A mark is needed to show that an electrolyser stack has passed its final tests, and it must take the inspector's round stamp of 12 mm. It goes on the middle of the flat stainless front plate, where a circle of 35 mm diameter is in clear view between the nuts and fittings, and has to stay on in a damp cabinet with occasional drips, on a stack that runs at up to 75 °C; 1,000 a year.

Paper would soften in the damp, so the mark is polyester film with its own adhesive, 0.1 mm thick. The film is bought with a matt coating for ink and stamped with permanent ink, because ordinary pad ink stays wet on bare polyester and wipes off. It needs no hole or recess in the plate.

It is a disc of 15 mm diameter, which leaves a 1.5 mm border round the 12 mm stamp for a hand-placed impression. A round outline has no corners to lift when wiped, and it needs no alignment when it is applied. A simple steel-rule die cuts it.

CAD program (build123d, mm):

```python
"""Sticker."""

from build123d import *

STICKER_D, STICKER_T = 15, 0.1
UP = (Align.CENTER, Align.CENTER, Align.MIN)

with BuildPart() as sticker:
    Cylinder(STICKER_D / 2, STICKER_T, align=UP)

result = sticker.part
```
